- Carries the foot of a bench robot arm on top of a narrow pedestal.
- Datum: centre of the plate's top face, X and Y in that face.
- Above: a ring-shaped foot, Ø149 outside and Ø96 inside. Its four M8 screws stand on a 132 mm circle at 45°, 135°, 225° and 315°, and reach 14 mm below the top face. Two 8 x 16 mm pins on the same circle, at 0° and 180°, sit half in the foot.
- Below: the pedestal's top, 100 mm along X and 80 mm along Y, with M8 threads at X ±20, Y ±30. The plate goes on after the pedestal is fixed to the table.
- Nothing may stand up under the foot.
- Load: about 300 Nm of tilt in any direction, in an emergency stop.
- Dry laboratory; 6,000 a year.

Two screw patterns have to share one plate without meeting. The pedestal's screws lie 36 mm from the centre, so their Ø14 counterbores end at 43 mm, inside the foot's 48 mm hollow. The counterbores are 9 mm deep, which sinks an 8 mm head and leaves 11 mm under it.

Tilting about the pedestal's long edge, the far pair of screws has a lever of 70 mm: 300 / (2 x 0.07) = 2.1 kN each, light work for M8.

The plate is a turned disc of 6061-T6, Ø175 x 20, drilled in a jig, with the pin holes reamed, and powder-coated. For the coating, a Ø149 mask covers the top, a 100 x 80 mm one the pedestal's seat, and plugs shut the foot's threads from below: powder would close the holes, and creep under the screws until they lose their grip. The foot's threads run right through, and the screws engage 14 mm, 1.75 diameters, which suits aluminium. The pin holes are 7.98 mm for a press fit and keep that width for 9 mm, with the drill's cone below, so a pin can't sink more than about 1.5 mm too deep. The rim stands 13 mm outside the foot and has 1 mm chamfers.

CAD program (OpenSCAD, mm):

```openscad
// Stand plate. Z = 0 is its underside; the brief's datum, the top face, lies at Z = 20.

$fn = 96;
eps = 0.01;

DOWEL_PRESS = 0.02;
CLEAR_M8 = 9;
PEDESTAL_BOLTS = [40, 60];
PLATE_D = 175;
PLATE_T = 20;
PLATE_CHAMFER = 1;
FOOT_BOLTS = 132;
FOOT_BOLT_D = 8;
FOOT_DOWEL = [8, 16];
PLATE_BORE = [14, 9];

// Angles of a ring of holes that straddles the X axis.
function spaced(count) = [for (k = [0 : count - 1]) (k + 0.5) * 360 / count];

// Drilled hole along -Z, depth to the end of the full diameter.
module drill(d, depth) {
    rotate_extrude()
        polygon([
            [0, -depth - d / 2 / tan(59)],
            [d / 2, -depth],
            [d / 2, eps],
            [0, eps]
        ]);
}

// Flat-bottomed hole along -Z.
module pocket(d, depth) {
    translate([0, 0, -depth])
        cylinder(d = d, h = depth + eps);
}

module pedestal_bolts(pattern = PEDESTAL_BOLTS) {
    for (i = [-1, 1], j = [-1, 1])
        translate([i * pattern[0] / 2, j * pattern[1] / 2, PLATE_T])
            children();
}

module foot_ring(angles) {
    for (a = angles)
        rotate([0, 0, a])
            translate([FOOT_BOLTS / 2, 0, PLATE_T])
                children();
}

module stand_plate_section() {
    r = PLATE_D / 2;
    c = PLATE_CHAMFER;
    polygon([
        [0, 0],
        [r - c, 0],
        [r, c],
        [r, PLATE_T - c],
        [r - c, PLATE_T],
        [0, PLATE_T]
    ]);
}

module stand_plate() {
    difference() {
        rotate_extrude($fn = 360) stand_plate_section();

        pedestal_bolts() {
            pocket(CLEAR_M8, PLATE_T + eps);
            pocket(PLATE_BORE[0], PLATE_BORE[1]);
        }
        foot_ring(spaced(4)) pocket(FOOT_BOLT_D, PLATE_T + eps);
        foot_ring([0, 180]) drill(FOOT_DOWEL[0] - DOWEL_PRESS, FOOT_DOWEL[1] / 2 + 1);
    }
}

stand_plate();
```
